On a robot's forearm this link rolls and carries the bending wrist. Datum: centre of its foot, z outward, y across. The foot lies on a 1.5 mm stop plate on a hub with six M4 and three 5 mm dowels on a 42 mm circle, the dowels at 60, 180 and 240 degrees from x, under a hexagonal clamping plate 46 mm across flats; a plug passes a 27 mm hole, and its flat band of wires lies in a gap 10 mm wide that runs from the hole toward +x, to 21.5 mm from the centre. A drive, 56 mm across and 46 long, lies along y at z 51.5, its back at y 30 with four M3 on 38 mm. It turns a crank in a 45 x 58 x 7 mm bearing, outer face at y -33.8, under a keeper with four M3 on 67 mm. Two 85 mm links join the crank to the wrist. The wrist swings 90 degrees each way about y at z 136.5, on a 5 x 13 x 4 mm bearing at y 36. A bridge with the second bearing bolts on at y -35.5 by four M3 and two 3 mm dowels, x ±37. Payload bends the foot by 8 N m; roll peaks at 12. Yearly: 150.

A hollow, light and complex shape at 150 a year is printed, here in ABS, standing on its foot.

The open mouth lets the drive slide in, and the side at y -35.5 is open for crank and bridge. The foot is 6 mm thick under the clamping plate. The dowels are unevenly spaced, so they share the 12 N m about their own centre, 7 mm off the axis, from which they stand 25.2, 18.5 and 14 mm. The farthest bears 12000 x 25.2 / (25.2² + 18.5² + 14²) = 258 N on 5 x 6 mm, or 9 MPa.

Printed seats aren't true, so the crank's and the wrist's bearing seats are bored after printing, which sets their 85 mm spacing. The crank's seat is 0.1 mm tight, since ABS grows more than steel as it warms, and a 2 mm lip backs the bearing.

The drive sits against a thick seat, with 5 mm of plastic under its sunk screw heads. Sides are 3 mm, thinned to 2.2 between foot and mouth. Two posts at x ±37 take the bridge's dowels and inserts.

The part in CadQuery (millimetres):

```python
"""Wrist fork. The drive that swings the wrist (J6) slides in from the mouth. Here z = 0 is the elbow's axis, and the centre of the foot lies at z 128.5."""

import math
import cadquery as cq

FOREARM = 265
GAP = 0.5  # between links that turn on each other
SLIP = 0.4  # on the diameter of a printed seat
TIGHT = 0.02  # on the diameter of a reamed or bored press fit
WALL = 3
LEAD_IN = 0.5
M3_CLEAR = 3.4
M3_HEAD = 6.2
M4_CLEAR = 4.5
INSERT_D = 4
INSERT_HOLE = 7
FAR = 120  # a cut that runs right out of a piece
BAND_WAY = (10, 21.5)  # width and outer end of the gap in a link's foot
BACK_PCD = 38
PILOT_LEAD = 0.3
HUB_PCD = 42
FOOT_T, FOOT_BORE, FOOT_DOWELS = 6, 27, (60, 180, 240)
PRESSURE_AF = 46
PRESSURE_R = 5
J5_R = 41.5
J5_SEAM = 128
WRIST_ROWS = [(J5_SEAM + GAP, 0, J5_R), (146, -2, 40.5), (167, -3, 44.5), (197, -3, 52), (226, -3, 63)]
WRIST_W, WRIST_BELLY, WRIST_TOP, WRIST_SPLIT, WRIST_FLOOR = 82, 43, -49, -35.5, 137
WRIST_SIDE, WRIST_SIDE_Y, WRIST_SIDE_Z = 2.2, 22, 196  # the sides are thinner, short of belly and mouth
WRIST_TONGUE, TONGUE_R, TONGUE_BLEND, TONGUE_ROUND = [(41, 224), (25.5, 232)], 20, 12, 2
WRIST_MOUTH = [(-36, 219), (-22, 212), (-6, 211.5), (15, 217.5), (36, 224)]
BELLY_IN = 36
TOP_ROOT = 143
POST_IN, POST_Z, POST_DEPTH = 33.6, (204, 224), 9
TOP_SCREWS, TOP_DOWELS, TOP_PIN, TOP_DOWEL_IN = [(x, z) for x in (-37, 37) for z in (208.5, 220)], [(x, 214.25) for x in (-37, 37)], (3, 10), 6
J6_Z, J6_BACK, J6_WALL = 180, 30, 5
J6_RECESS_D = 26  # in the seat, between the module's screws
CRANK_BEARING, CRANK_HOUSING_D, CRANK_LIP_D, CRANK_LIP = (45, 58, 7), 66, 55, 2  # 6809
CRANK_SEAT_D = CRANK_BEARING[1] - 0.1
KEEPER_D, KEEPER_T, KEEPER_PROUD, KEEPER_NIP = 62, 2.66, 1, 0.1
KEEPER_PCD, KEEPER_ANGLES, KEEPER_EAR = 67, (45, 135, 245, 295), 10.4
PIVOT_BEARING = (5, 13, 4)  # 695
DOWEL_HOLE = PIVOT_BEARING[0] - TIGHT
PIVOT_SEAT_D = PIVOT_BEARING[1] + TIGHT
PIVOT_LIP_D = 11
PIVOT_RELIEF = 1
PIVOT_HOLE = 3.5


def polar(r, angle):
    return r * math.cos(math.radians(angle)), r * math.sin(math.radians(angle))


def circle_of(pcd, count, first=0):
    return [polar(pcd / 2, first + 360 * k / count) for k in range(count)]


def frame(origin, z, x=(1, 0, 0)):
    return cq.Location(cq.Plane(origin, x, z))


def placed(body, at):
    return cq.Workplane(obj=body.val().moved(at))


def start_plane(axis, a, b):
    if axis == "y":
        return cq.Workplane("XZ", origin=(0, max(a, b), 0))
    return cq.Workplane("XY", origin=(0, 0, min(a, b)))


def boss(axis, d, a, b, at=((0, 0),)):
    """Cylinders along the axis from a to b."""
    return start_plane(axis, a, b).pushPoints(list(at)).circle(d / 2).extrude(abs(b - a))


def block(x, y, z):
    return cq.Workplane("XY", origin=(min(x), min(y), min(z))).box(
        abs(x[1] - x[0]), abs(y[1] - y[0]), abs(z[1] - z[0]), centered=False
    )


def turned(profile):
    """A profile of (radius, z) revolved about z."""
    return cq.Workplane("XZ").polyline(profile).close().revolve(360, (0, 0, 0), (0, 1, 0))


def both(half):
    return -half, half


def mirrored(right):
    return [*right, *[(-x, z) for x, z in reversed(right)]]


BACK_HOLES = circle_of(BACK_PCD, 4, 45)
HUB_HOLES = circle_of(HUB_PCD, 6, 30)
HUB_DOWELS = [polar(HUB_PCD / 2, angle) for angle in FOOT_DOWELS]
KEEPER_HOLES = [polar(KEEPER_PCD / 2, angle) for angle in KEEPER_ANGLES]
J5_FOOT = cq.Location((0, 0, J5_SEAM))
KEEPER_Y = WRIST_SPLIT - KEEPER_PROUD + KEEPER_T
KEEPER_SEAT = frame((0, KEEPER_Y, J6_Z), (0, -1, 0))


def pressure_seat(z, height, more=0.0):
    corners = circle_of((PRESSURE_AF + 2 * more) / math.cos(math.radians(30)), 6, 30)
    return (
        cq.Workplane("XY", origin=(0, 0, z))
        .polyline(corners)
        .close()
        .extrude(height)
        .edges("|Z")
        .fillet(PRESSURE_R + more)
    )


def band_way(height):
    """The hole in a link's foot: a plug passes its middle, and the band lies in its gap."""
    width, end = BAND_WAY
    gap = block((0, end), both(width / 2), (0, height)).edges("|Z").fillet(1.5)
    return gap.union(boss("z", FOOT_BORE, 0, height))


def roll_foot(at):
    """The cuts for the flat foot by which a link lies on a stop plate and its hub: the pressure plate's seat, and holes for screws, dowels and harness."""
    top = GAP + FOOT_T
    cuts = (
        pressure_seat(top, 2 * FOOT_T, SLIP)
        .union(boss("z", M4_CLEAR, 0, top, HUB_HOLES))
        .union(boss("z", DOWEL_HOLE, 0, top, HUB_DOWELS))
        .union(band_way(top))
    )
    return placed(cuts, at)


def pivot_seat(at):
    """A seat for a wrist pivot bearing, which opens toward the z of "at"; a smaller hole runs on through the wall."""
    r, depth = PIVOT_SEAT_D / 2, PIVOT_BEARING[2]
    profile = [
        (0, 0),
        (r + LEAD_IN, 0),
        (r, -LEAD_IN),
        (r, -depth),
        (PIVOT_LIP_D / 2, -depth),
        (PIVOT_LIP_D / 2, -depth - PIVOT_RELIEF),
        (PIVOT_HOLE / 2, -depth - PIVOT_RELIEF),
        (PIVOT_HOLE / 2, -FAR / 8),
        (0, -FAR / 8),
    ]
    return placed(turned(profile), at)


def wrist_flare(less):
    rows = [cq.Wire.makeCircle(r - less, cq.Vector(0, y, z), cq.Vector(0, 0, 1)) for z, y, r in WRIST_ROWS]
    return cq.Workplane(obj=cq.Solid.makeLoft(rows))


def wrist_tongue(inner, outer, root):
    """The end of a wrist cheek, which carries a pivot of J6; its outer rim is rounded."""
    (_, shoulder), (neck_x, neck_z) = WRIST_TONGUE
    right = [(neck_x, root), (WRIST_W / 2 - WALL, shoulder - 4), *WRIST_TONGUE]
    return (
        start_plane("y", inner, outer)
        .moveTo(-TONGUE_R, FOREARM)
        .threePointArc((0, FOREARM + TONGUE_R), (TONGUE_R, FOREARM))
        .polyline(mirrored(right[::-1]), includeCurrent=True)
        .close()
        .extrude(abs(outer - inner))
        .edges("|Y")
        .filter(lambda edge: min(abs(edge.Center().z - z) for z in (neck_z, FOREARM)) < 1e-4)
        .fillet(TONGUE_BLEND)
        .faces(">Y")
        .edges()
        .filter(lambda edge: edge.Center().z > shoulder)
        .fillet(TONGUE_ROUND)
    )


def wrist_skin():
    return wrist_flare(0).intersect(block(both(WRIST_W / 2), (WRIST_TOP, WRIST_BELLY), (0, WRIST_TONGUE[0][1])))


def keeper_rim(more=0.0):
    return (
        cq.Sketch()
        .circle(KEEPER_D / 2 + more)
        .push(KEEPER_HOLES)
        .circle(KEEPER_EAR / 2 + more)
        .reset()
        .clean()
        .vertices()
        .filter(lambda v: abs(math.hypot(v.X, v.Y) - KEEPER_D / 2 - more) < 1e-4 and abs(v.Y) > 1)
        .fillet(2 - more)
    )


half, r, depth = WRIST_W / 2 - WALL, CRANK_SEAT_D / 2, CRANK_BEARING[2]
housing = KEEPER_Y + depth + CRANK_LIP

# seat of the crank's bearing and its keeper
seat = (
    turned([
        (0, 0),
        (r + PILOT_LEAD, 0),
        (r + PILOT_LEAD, -KEEPER_NIP),
        (r, -KEEPER_NIP - PILOT_LEAD),
        (r, -depth),
        (CRANK_LIP_D / 2, -depth),
        (CRANK_LIP_D / 2, -depth - CRANK_LIP),
        (0, -depth - CRANK_LIP),
    ])
    .union(cq.Workplane("XY", origin=(0, 0, -KEEPER_NIP)).placeSketch(keeper_rim(SLIP / 2)).extrude(KEEPER_T))
    .union(boss("z", INSERT_D, -KEEPER_NIP - INSERT_HOLE, 0, KEEPER_HOLES))
)

sides = wrist_flare(WRIST_SIDE).intersect(
    block(both(WRIST_W / 2 - WRIST_SIDE), (WRIST_SPLIT + 5, WRIST_SIDE_Y), (WRIST_FLOOR, WRIST_SIDE_Z))
)

hollow = (
    wrist_flare(WALL)
    .intersect(block(both(half), (WRIST_SPLIT + 5, BELLY_IN + 1), (WRIST_FLOOR, FOREARM)))
    .union(sides)
    .cut(boss("y", BACK_PCD + 12, J6_BACK, FAR, [(0, J6_Z)]))  # seat of the module
    .cut(block(both(FAR), (J6_BACK, FAR), (0, J6_Z + 5)))
    .union(boss("y", J6_RECESS_D, J6_BACK, BELLY_IN + 1, [(0, J6_Z)]))
    .cut(boss("y", CRANK_HOUSING_D, WRIST_SPLIT, housing, [(0, J6_Z)]))
    .cut(boss("y", KEEPER_EAR, WRIST_SPLIT, housing, [(x, J6_Z + z) for x, z in KEEPER_HOLES]))
)

mouth = (
    cq.Workplane("YZ")
    .spline(WRIST_MOUTH)
    .lineTo(BELLY_IN, FOREARM)
    .lineTo(WRIST_MOUTH[0][0], FOREARM)
    .close()
    .extrude(FAR, both=True)
)

p = (
    wrist_skin()
    .cut(hollow)
    .cut(block(both(FAR), (-FAR, WRIST_SPLIT), (TOP_ROOT, FOREARM)))
    .cut(mouth)
    .union(wrist_tongue(BELLY_IN, WRIST_BELLY, 208))
    .cut(placed(seat, KEEPER_SEAT))
)
for side in (-1, 1):  # posts under the bridge
    p = p.union(block((side * (POST_IN - 1.5), side * WRIST_W / 2), (WRIST_SPLIT, WRIST_SPLIT + POST_DEPTH), POST_Z))

holes = [(x, J6_Z + z) for x, z in BACK_HOLES]
p = (
    p.cut(boss("y", M3_CLEAR, J6_BACK, FAR, holes))
    .cut(boss("y", M3_HEAD, J6_BACK + J6_WALL, FAR, holes))
    .cut(boss("y", INSERT_D, WRIST_SPLIT, WRIST_SPLIT + INSERT_HOLE, TOP_SCREWS))
    .cut(boss("y", TOP_PIN[0] - TIGHT, WRIST_SPLIT, WRIST_SPLIT + TOP_DOWEL_IN + 1, TOP_DOWELS))
    .cut(pivot_seat(frame((0, BELLY_IN, FOREARM), (0, -1, 0))))
    .cut(roll_foot(J5_FOOT))
)

result = p
```
